- Shiny ring round the front glass of a webcam's face. It frames the glass and guards its edge.
- Heights are from the ledge on which it is glued. The ledge runs from 32.1 to 34.3 across.
- Inside it stand a rim and the glass, both 32.1 across. The glass ends 2.4 up.
- Outside it is a well of 34.66, from which face and ring are lifted together for repair.
- At the bottom of the face the well has a notch for the mark of the ring's gate, 3 wide and up to 0.8 above the ledge. It is closed towards the front.
- A soft magnetic cover lies on the ring, held with 1.3 N, and must not touch the glass.
- It should look like polished metal, indoors, under fingers.
- 100,000 a year, within a tight price.

A polished metal look at a low price points to chromed plastic; a ring turned from solid bar would waste nearly all of the metal. The ring is moulded in ABS, which takes chrome well, and is gated on its outer side, just above the foot, where the mark is hidden. The mark is turned to the well's notch, and cut to stand out 0.1 at most, since it must pass the well's mouth on the way in.

It is 34.3 outside and 32.3 inside, so it clears the glass by 0.1 a side and the well by 0.18. The wall is 0.97, enough to fill evenly all round.

The ring is 2.6 high and stands 0.2 above the glass. The cover therefore rests on chrome, and the glass does not touch a table when the camera lies on its face. The top is a shallow arch, 0.35 high, which gives one clean line of light and no sharp edge, where plating builds up and turns rough. The sides lean by 0.03 to leave the mould.

CAD program (FreeCAD, mm):

```python
"""Bright ring, face up. Its foot, and so the ledge from which the brief measures, is at z = 8.2."""

import FreeCAD as App
import Part
from FreeCAD import Vector

RING_TOP = 10.8
FIT = 0.1  # play a side round the glass
RING_D = 34.3
RING_CROWN = 0.35
WINDOW_D = 32.1
RING_FOOT = 8.2


def make_bright_ring():
    inner, outer = WINDOW_D / 2 + FIT, RING_D / 2
    crown_in = Vector(inner, 0, RING_TOP - RING_CROWN)
    crown_out = Vector(outer - 0.03, 0, RING_TOP - RING_CROWN)
    crown = Part.Arc(crown_in, Vector((inner + outer) / 2, 0, RING_TOP), crown_out).toShape()
    sides = Part.makePolygon([crown_out, Vector(outer, 0, RING_FOOT), Vector(inner + 0.03, 0, RING_FOOT), crown_in])
    profile = Part.Face(Part.Wire([crown] + sides.Edges))
    return profile.revolve(Vector(0, 0, 0), Vector(0, 0, 1), 360)


result = make_bright_ring()
Part.show(result)
```
